- Catches a small robot arm at the bottom of its swing. It should give slightly, not jolt.
- Measured from the shoulder axis and the arm's middle plane, in mm.
- Fixing: underside of a deck, 18 below the axis, by two M3 bolts 21 and 39 behind it, both 30 to the right. The bolts also hold another bracket above. The deck's front edge here is 3 behind the axis.
- Arm: at its lowest it points forward, 14 degrees below level. Its flat underside is 12 from the axis.
- A rubber bumper, 10 across and 3 thick, goes between arm and rest, 53 out along the arm and 20 to the right.
- Worst load: the motor stalls downward with a full hand, 26 N at the bumper.
- One per year.

This is a short cantilever that should act as a stiff spring, so I take a strip of 3 mm aluminium, laser-cut and bent once. 5052-H32 bends round a 4 mm radius without trouble. Printed plastic would creep under an arm parked on it for days.

The rear of the strip lies flat under the deck on the two bolts. The leg then slopes down by 14 degrees, parallel to the parked arm, so the bumper meets it squarely. The leg is 46 mm long and ends 8 mm past the bumper's centre.

The strip is 22 mm wide. That covers both the bolt line at 30 mm and the bumper at 20 mm.

The front bolt is 69 mm behind the load. There, 26 N gives 1,790 N mm on a section weakened by the hole, or 64 MPa, about a third of yield. Under the bumper it gives by roughly 1 mm, and the rubber takes the first touch.

The part in CadQuery (millimetres):

```python
"""Arm rest. Bolted under the deck, with another bracket above; its leg slopes as the arm does at its lowest.

Forward is -x, right is +y. The origin lies on the strip's underside, midway across it, where the bend starts:
9.3 ahead of the shoulder axis, 21 below it and 24 to the right of the arm's middle plane.
"""

from math import cos, radians, sin
import cadquery as cq

M3_CLEAR = 3.4
BASE_Z, BASE_T, DECK_T = 10, 5, 4
POST_LENGTH = 60
BASE_TOP = BASE_Z + BASE_T
POWER_Z = BASE_TOP + POST_LENGTH
POWER_TOP = POWER_Z + DECK_T
ARM_DECK_Z = POWER_TOP + POST_LENGTH


def pairs(*spots):
    """Each spot on the left and on the right."""
    return [(x, side * y) for x, y in spots for side in (-1, 1)]


SHOULDER_Z = 157
SHOULDER_POSE = -14
SHOULDER_RANGE = (SHOULDER_POSE, 70)
ARM_HALF = 12
FOOT_TO = 44
FOOT_HOLES = pairs((21, 30), (39, 30))
REST_Y, REST_WIDTH, REST_T, REST_BEND_R, REST_LEG, REST_CORNER = 24, 22, 3, 4, 46, 3
BUMPER_T = 3
REST_SLOPE, REST_Z = -SHOULDER_RANGE[0], ARM_DECK_Z - REST_T - SHOULDER_Z
REST_BEND_X = (ARM_HALF + BUMPER_T + REST_T + REST_BEND_R + (REST_Z - REST_BEND_R) * cos(radians(REST_SLOPE))) / sin(radians(REST_SLOPE))
REST_BOLTS = FOOT_HOLES[1::2]


def leg_point(along, up):
    """The (x, z) of a point on the leg: along it from the end of the bend, and up from its underside."""
    slope, r = radians(REST_SLOPE), REST_BEND_R + up
    return (-r * sin(slope) - along * cos(slope), r * cos(slope) - REST_BEND_R - along * sin(slope))


rear = FOOT_TO - REST_BEND_X
result = (
    cq.Workplane("XZ")
    .moveTo(rear, 0)
    .lineTo(0, 0)
    .tangentArcPoint(leg_point(0, 0), relative=False)
    .lineTo(*leg_point(REST_LEG, 0))
    .lineTo(*leg_point(REST_LEG, REST_T))
    .lineTo(*leg_point(0, REST_T))
    .tangentArcPoint((0, REST_T), relative=False)
    .lineTo(rear, REST_T)
    .close()
    .extrude(REST_WIDTH / 2, both=True)
    .faces("<X or >X")
    .edges("not |Y")
    .fillet(REST_CORNER)
)
screw_holes = (
    cq.Workplane("XY")
    .pushPoints([(x - REST_BEND_X, y - REST_Y) for x, y in REST_BOLTS])
    .circle(M3_CLEAR / 2)
    .extrude(REST_T)
)
result = result.cut(screw_holes)
```
